- The middle of a servo motor's frame, 38 mm between its joint faces. It holds the stator, passes on 3.81 N m and carries off about 65 W.
- Datum: front joint face, z rearward; seen from the rear, y up.
- Steel stator: 54.08 across, z 4 to 40, put in from the rear and located at its front face; must stay tight at 130 °C.
- Before the stator, its winding: 52.6 across, with a key 2.7 wide out to radius 27.3 at 60°.
- Shields at both ends: recesses 57 across and 2.8 deep, each with a 1 mm O-ring to be squeezed to 0.8; a 2 mm dowel at (-16.5, -26.7).
- Four M3 screws pass through at (-16.5, 26.7) and quarter-turns.
- Outline within 60 square; M5 heads, 8.5 across, and their tool pass along the corners at (±24.75, ±24.75).
- Splashing water. 20,000 a year.

Apart from the ends and the bore, the section is the same along the length, so this is a 6063-T6 extrusion. Screw holes, corner channels and the key's groove come with the profile, and the groove needs no machining.

The profile's 52 mm bore is turned to 54 for the stator and to 53 in front of it. That leaves a ledge 0.5 mm wide at z 4 and 0.2 mm a side round the winding. The stator is 0.08 mm oversize; by 130 °C aluminium has outgrown steel by about 0.065 mm, so the fit only just holds, and retaining compound backs it up. The housing is heated to take it.

Each end has a spigot 56.9 across and 2 long, which leaves the 0.8 mm that the O-ring needs. Seat, ledge, spigots and joint faces are cut in one chucking, because they set the air gap. The wall is 3 mm at the flats. Channels 19.5 mm from the axis clear the M5 heads by 1 mm.

CAD program (OpenSCAD, mm):

```openscad
// Stator housing.

$fn = 192;

EDGE = 0.3;  // broken edges and small lead-ins
RELIEF_W = 1;  // grooves at shoulders
RELIEF_DEPTH = 0.2;
FRAME = 60;
CHANNEL = 19.5;  // from the axis to the walls of the corner channels
CHANNEL_R = 5;
LOBE_R = 1.5;
// centre of a lobe: the M3 tie screws pass through one pinwheel; the other has no screws here, only the dowels in one lobe
LOBE_ALONG = 16.5;
LOBE_OUT = 26.7;
HOUSING_Z = 18;
REAR_Z = 56;
CLEAR = 3.4;  // M3
SPIGOT_D = 57;
SPIGOT_L = 2;
SPIGOT_PLAY = 0.1;  // the shrunk-in stator swells the spigots by half of this play
DOWEL_D = 2;
DOWEL_DEPTH = 4.5;
STATOR_D = 54;
LEDGE_D = 53;
STACK_Z = 22;
GUIDE_ANGLE = 60;
GUIDE_W = 3;
GUIDE_R = 27.6;

QUARTERS = [0, 90, 180, 270];
DOWEL_AT = [-LOBE_ALONG, -LOBE_OUT];

length = REAR_Z - HOUSING_Z;
spigot = (SPIGOT_D - SPIGOT_PLAY) / 2;
bore = STATOR_D / 2;
ledge = STACK_Z - HOUSING_Z;
end = length + SPIGOT_L;
eps = 0.01;

// The square with its four corner channels.
module body_outline() {
    offset(r = LOBE_R) offset(delta = -LOBE_R)
        offset(r = -CHANNEL_R) offset(delta = CHANNEL_R)
            union() {
                square([FRAME, 2 * CHANNEL], center = true);
                square([2 * CHANNEL, FRAME], center = true);
            }
}

// Height of the point of a 140 degree drill.
function point_of(d) = d / 2 * tan(20);

// A blind reamed hole that runs down from z = 0.
module dowel_hole(d) {
    rotate_extrude()
        polygon([
            [0, eps],
            [d / 2 + EDGE, eps],
            [d / 2 + EDGE, 0],
            [d / 2, -EDGE],
            [d / 2, -DOWEL_DEPTH],
            [0.95, -DOWEL_DEPTH],
            [0.95, -DOWEL_DEPTH - 0.6],
            [0, -DOWEL_DEPTH - 0.6 - point_of(1.9)]
        ]);
}

// The profile of the housing, with the bore of the ledge.
module housing_section() {
    difference() {
        body_outline();
        circle(d = LEDGE_D);
        // groove for the stator's key
        rotate(GUIDE_ANGLE)
            translate([GUIDE_R - GUIDE_W, -GUIDE_W / 2])
                offset(r = EDGE) offset(delta = -EDGE)
                    square(GUIDE_W);
        for (a = QUARTERS)
            rotate(a) translate([-LOBE_ALONG, LOBE_OUT]) circle(d = CLEAR);
    }
}

// Clears the space around a spigot that stands up from z = 0.
module spigot_cut() {
    rotate_extrude()
        polygon([
            [FRAME, 0],
            [spigot, 0],
            [spigot, SPIGOT_L - EDGE],
            [spigot - EDGE, SPIGOT_L],
            [spigot - EDGE, SPIGOT_L + eps],
            [FRAME, SPIGOT_L + eps]
        ]);
}

// The stator's seat, with a relief at the ledge and a lead-in at the rear.
module stator_seat() {
    rotate_extrude()
        polygon([
            [0, ledge],
            [bore + RELIEF_DEPTH, ledge],
            [bore + RELIEF_DEPTH, ledge + RELIEF_W],
            [bore, ledge + RELIEF_W],
            [bore, end - EDGE],
            [bore + EDGE, end],
            [bore + EDGE, end + eps],
            [0, end + eps]
        ]);
}

difference() {
    translate([0, 0, -SPIGOT_L])
        linear_extrude(height = length + 2 * SPIGOT_L)
            housing_section();

    // a spigot at each end
    mirror([0, 0, 1]) spigot_cut();
    translate([0, 0, length]) spigot_cut();

    stator_seat();

    translate(DOWEL_AT) {
        rotate([180, 0, 0]) dowel_hole(DOWEL_D);
        translate([0, 0, length]) dowel_hole(DOWEL_D);
    }
}
```
